Four rollers guide each desk converter's lift, and each turns on a pin fixed in the end of an arm. We need 80,000 pins a year.

Measure from the arm's outer face. The arm is a 15 mm square steel tube with an 8.2 mm hole through both walls. Outside it runs a plastic roller, 24.7 mm long, with an 8.2 mm bore at its tight outer end; its tread is centred 20.4 mm out. The track's back wall is 25.5 mm out, and the pin must never rub on it. On the arm's inner side a crossbar begins 13.5 mm from the pin's axis.

The roller's load reaches 250 N across the pin, up or down. The pin must not turn or work loose, and the roller has to run dry. The arm is painted with the pin in place.

An 8 mm shank fits both the arm and the roller. The hole leaves 0.1 mm all round the shank, which bends only about 0.02 mm there, so the outer wall may not help and the welded head on the arm's inner face must hold it alone. The lever is then 15 + 20.4 = 35.4 mm: 250 × 35.4 = 8.85 Nm over a modulus of 50.3 mm³, or 176 MPa. Drawn C10C wire yields near 300 MPa and carries this; where the weld softens it to about 200 MPa the margin is small, but if the pin gives there, the shank comes to rest on the outer wall.

The shank is 39 mm long, so 24 mm stand out of the arm. That reaches under most of the tread and stays 1.5 mm short of the track's wall. A head 12 mm across and 2.5 mm thick rests on the arm's inner face. It sets the depth and gives the weld an edge, and it leaves 7.5 mm to the crossbar.

With 80,000 a year and only one step in diameter, cold heading from C10C wire is the natural process: one blow, no turning. Both ends have 0.5 mm chamfers. The journal is masked during coating so that the roller runs on bare steel.

CAD program (CadQuery, mm):

```python
"""Roller pin. z = 0 is the arm's inner face, under the head; the shank runs along +z, and the arm's outer face is at z = 15."""

import cadquery as cq

PIN_D, PIN_L, PIN_HEAD, PIN_HEAD_T = 8, 39, 12, 2.5
PIN = [(0, -PIN_HEAD_T), (PIN_HEAD / 2 - 0.5, -PIN_HEAD_T), (PIN_HEAD / 2, 0.5 - PIN_HEAD_T), (PIN_HEAD / 2, 0),
       (PIN_D / 2, 0), (PIN_D / 2, PIN_L - 0.5), (PIN_D / 2 - 0.5, PIN_L), (0, PIN_L)]

result = cq.Workplane("XZ").polyline(PIN).close().revolve(360, (0, 0, 0), (0, 1, 0))
```
